Design the axle for an undriven wheel of a 5 t rail cart. It turns with the wheel at 26 rpm.

All positions are from the wheel's mid-plane. The hub is 110 mm long, bored 65 mm, pressed on, with an 18 x 11 x 90 mm key. Two roller bearings, bore 60 mm and 31 mm wide, are centred 110 mm to each side. Between hub and bearing, grease seals run on a 75 mm diameter. On the outer side a loose sleeve, 75 mm across and 39.5 mm long, fills that gap; on the inner side there is nothing yet. The axle ends inside closed covers, whose inner faces are 150 mm out.

The wheel takes 26 kN upward at 150 mm radius, plus 7.8 kN from the rail pushing it toward the cart's middle. 120 a year, in a gritty hall.

The side force tips the wheel, so one bearing carries 13 + 7.8 x 150 / 220 = 18.3 kN. At the wheel seat, less the keyway, that makes 18.3 x 110 / 23.7 = 85 MPa, reversed at every turn. 42CrMo4 takes it with margin. The axle is turned, and its seats are ground. So is the 75 mm collar, without feed, since a turned spiral would wear the seal's lip and carry grease out.

The side force always pushes inward, so the inner gap is filled by a solid 75 mm collar. It stops the hub, passes the thrust to the inner bearing and serves as the seal's track. Wheel, sleeve and outer bearing slide on from the other end. The wheel seat is 65.08 mm for the press fit and ends 1 mm inside the hub, so the sleeve bears on the hub and not on the axle's shoulder.

A circlip groove outside each bearing holds the stack. Each ground seat has a 3 mm relief at its shoulder for the wheel to run out, and both ends have centres.

The part in CadQuery (millimetres):

```python
"""Idle axle."""

import math
import cadquery as cq

HUB_W = 110
WHEEL_BORE, WHEEL_GRIP = 65, 0.08  # H6/t6
BEARING_BORE = 60
BEARING_W = 31
BEARING_GRIP = 0.02
BOX_OFFSET = 110  # wheel's middle to the middle of each bearing
BEARING_IN, BEARING_OUT = BOX_OFFSET - BEARING_W / 2, BOX_OFFSET + BEARING_W / 2
COLLAR_D = 75
CLIP_GROOVE_D, CLIP_GROOVE_W, AXLE_END = 57, 2.15, 134  # groove for DIN 471 60 x 2
RELIEF_W, RELIEF_DEEP, LEAD_IN, CENTRE_DEEP = 3, 0.4, 1, 4.5
WHEEL_KEY = (18, 11, 90)
KEY_SUNK = {18: 7, 14: 5.5}
SIDES = (-1, 1)


def tan(degrees):
    return math.tan(math.radians(degrees))


def turned(profile):
    """Revolves a profile of (radius, z) about Z."""
    return cq.Workplane("XZ").polyline(profile).close().revolve(360, (0, 0), (0, 1))


def centre_hole(z, way):
    """The 60 degree centre in a shaft's end at z, which faces along way."""
    return turned([(0, z), (CENTRE_DEEP * tan(30), z), (0, z - way * CENTRE_DEEP)])


def key_seat(key, at, d):
    """The closed seat of a key in a shaft along Z, on its +X side."""
    width, _, length = key
    return (
        cq.Workplane("YZ")
        .workplane(offset=d / 2 - KEY_SUNK[width])
        .center(0, at)
        .slot2D(length, width, 90)
        .extrude(width)
    )


JOURNAL_D = BEARING_BORE + BEARING_GRIP
WHEEL_SEAT_D = WHEEL_BORE + WHEEL_GRIP
OUTER_SEATS = [(WHEEL_SEAT_D, -HUB_W / 2, HUB_W / 2 - 1), (JOURNAL_D, HUB_W / 2 - 1, AXLE_END)]
IDLE_SEATS = [(JOURNAL_D, -BEARING_IN, -AXLE_END)]


def seat_corners(d, shoulder, end):
    """A ground seat with the relief at its shoulder and the lead-in at its end."""
    way, r = math.copysign(1, end - shoulder), d / 2
    return [
        (r - RELIEF_DEEP, shoulder),
        (r - RELIEF_DEEP, shoulder + way * RELIEF_W),
        (r, shoulder + way * RELIEF_W),
        (r, end - way * LEAD_IN),
        (r - LEAD_IN, end),
    ]


inner = [c for seat in IDLE_SEATS for c in seat_corners(*seat)]
outer = [c for seat in OUTER_SEATS for c in seat_corners(*seat)]
collar = [(COLLAR_D / 2 - LEAD_IN, -BEARING_IN), (COLLAR_D / 2, LEAD_IN - BEARING_IN), (COLLAR_D / 2, -HUB_W / 2)]

piece = turned([(0, inner[-1][1]), *reversed(inner), *collar, *outer, (0, AXLE_END)])
for s in SIDES:
    near, far = s * BEARING_OUT, s * (BEARING_OUT + CLIP_GROOVE_W)
    piece = piece.cut(
        turned([(CLIP_GROOVE_D / 2, near), (JOURNAL_D, near), (JOURNAL_D, far), (CLIP_GROOVE_D / 2, far)])
    )

result = (
    piece.cut(key_seat(WHEEL_KEY, 0, WHEEL_BORE))
    .cut(centre_hole(AXLE_END, 1))
    .cut(centre_hole(inner[-1][1], -1))
)
```
